Two steel troughs hang under an indoor vehicle's frame plate, one for the battery and one for the motor drives. This part closes their ends: four a vehicle, 480 a year. Measure from the middle of the trough's end, at the plate's underside.

- The trough is a U of 2 mm steel, 178 mm wide outside and 123 mm deep.
- The frame plate above is 4 mm steel and can be cut to suit.
- One wall passes the drive cables through two grommets for 30 mm holes, at ±28 mm and 31 mm down.
- The two outermost walls each hold two ultrasonic boards, 14 mm off the wall's outer face. Each board has two M3 screws, 33 and 49 mm down, at ±66 mm.
- A 9 kg battery can push on a wall with 34 N in hard braking.
- Nothing may hang lower than 136 mm.

The push of 34 N is small, so the wall's job is mostly to close the box and hold fittings. Flat 2 mm S235 does that, matches the trough for welding, and needs only laser cutting and a little drilling.

I make it 194 mm wide and 126 mm deep. It then stands 8 mm past the trough on each side and 3 mm below it, which gives a fillet weld a ledge to run on from outside. The lower corners are rounded to 12 mm.

Two tenons, 20 mm wide and 3.5 mm high at ±50 mm, enter slots in the frame plate and place the wall without measuring. They stay below the plate's top face.

Every wall gets both hole patterns, though none uses both. One shape then fits all four places. Two of the walls get their standoffs before welding, and the welding fixture must take these outermost, with the standoffs facing outward. The four board holes are drilled to 4.2 mm for clinched M3 standoffs, which leave no loose nut inside the box.

CAD program (CadQuery, mm):

```python
"""Trough wall. z = 0 is its top edge."""

import cadquery as cq

SONAR_Y = 66
SONAR_Z = 125
SONAR_SCREW = 8
CASTER_H = 160
PAD_T = 6
SHEET = 3
PLATE_Z = CASTER_H + PAD_T
TENON = 20
TENON_H = 3.5
WALL_TENON = 50
TROUGH_Z = 43
TROUGH_T = 2
TROUGH_WALL_Y = 97
GROMMET_HOLE = 30
WALL_GROMMET = (28, 135)
STANDOFF_HOLE = 4.2
SIDES = (-1, 1)

SONAR_SCREWS = [(s * SONAR_Y, SONAR_Z + k * SONAR_SCREW) for s in SIDES for k in SIDES]

low = TROUGH_Z - SHEET - PLATE_Z
wall = (
    cq.Workplane("YZ")
    .moveTo(0, low / 2)
    .rect(2 * TROUGH_WALL_Y, -low)
    .extrude(TROUGH_T)
    .edges("|X and <Z")
    .fillet(12)
    # Tenons that stand on an edge of a sheet.
    .pushPoints([(s * WALL_TENON, TENON_H / 2) for s in SIDES])
    .rect(TENON, TENON_H)
    .extrude(TROUGH_T)
    .pushPoints([(s * WALL_GROMMET[0], WALL_GROMMET[1] - PLATE_Z) for s in SIDES])
    .circle(GROMMET_HOLE / 2)
    .cutBlind(TROUGH_T)
    .pushPoints([(y, z - PLATE_Z) for y, z in SONAR_SCREWS])
    .circle(STANDOFF_HOLE / 2)
    .cutBlind(TROUGH_T)
)

result = wall
```
